- Seals the gap between a gauge's brass stem and its sheet steel case, against water jets outside and glycerine inside.
- Datum: lower end of the stem's groove, heights upward.
- Groove: 19 mm across at its floor, 4 mm long. Its ends rise to a 22 mm square with corners turned to 24 mm.
- Case collar: 26.4 mm bore, straight from 0.7 to 3.0 mm, then opening upward in a radius of 1.4 mm or more.
- Assembly: fitted over the stem first. The stem then slides down into the collar tilted 20°, its top toward the gauge's open front, and swings upright about a point on its axis at 2.2 mm.
- Surroundings from -60 to +60 °C; no pressure in normal use.
- 60,000 a year.

Rubber that stays flexible down to about -60 °C and tolerates glycerine points to silicone, compression moulded as a ring.

The gap from groove floor to collar is 3.7 mm. The ring is 4.55 mm thick when free, so it is squeezed 19%. Its 18.5 mm bore stretches over the 19 mm groove floor and holds it in place during assembly.

The sealing band, 27.6 mm across, runs only from 1 to 3 mm, so all of it lies in the straight part of the collar. From there both ends slope to 22 mm. The lower slope leads the ring's sides and back into the collar from above. The front dips below the collar while the stem is tilted, and the upper slope leads it back up past the collar's lower edge, which must be free of burrs or it will cut the silicone. Having both slopes alike also means that it cannot be fitted upside down.

The mould parts at the edge of the band, not across it.

The model, in OpenSCAD:

```openscad
// Stem seal. Drawn free: its foot fills the stem's groove, and its band is squeezed by a fifth in the straight bore of the collar.

$fn = 96;

FLATS = 22;
NECK_D = 19;
NECK_L = 4;
COLLAR_BORE = 26.4;
SEAL_LEAD = 1;
SEAL_SQUEEZE = 0.25;
COLLAR_SQUEEZE = 0.6;

inner = NECK_D / 2 - SEAL_SQUEEZE;
outer = COLLAR_BORE / 2 + COLLAR_SQUEEZE;

// Revolves (radius, z) points about Z.
module turned(points) {
    rotate_extrude()
        polygon(points);
}

turned([
    [inner, 0],
    [FLATS / 2, 0],
    [outer, SEAL_LEAD],
    [outer, NECK_L - SEAL_LEAD],
    [FLATS / 2, NECK_L],
    [inner, NECK_L]
]);
```
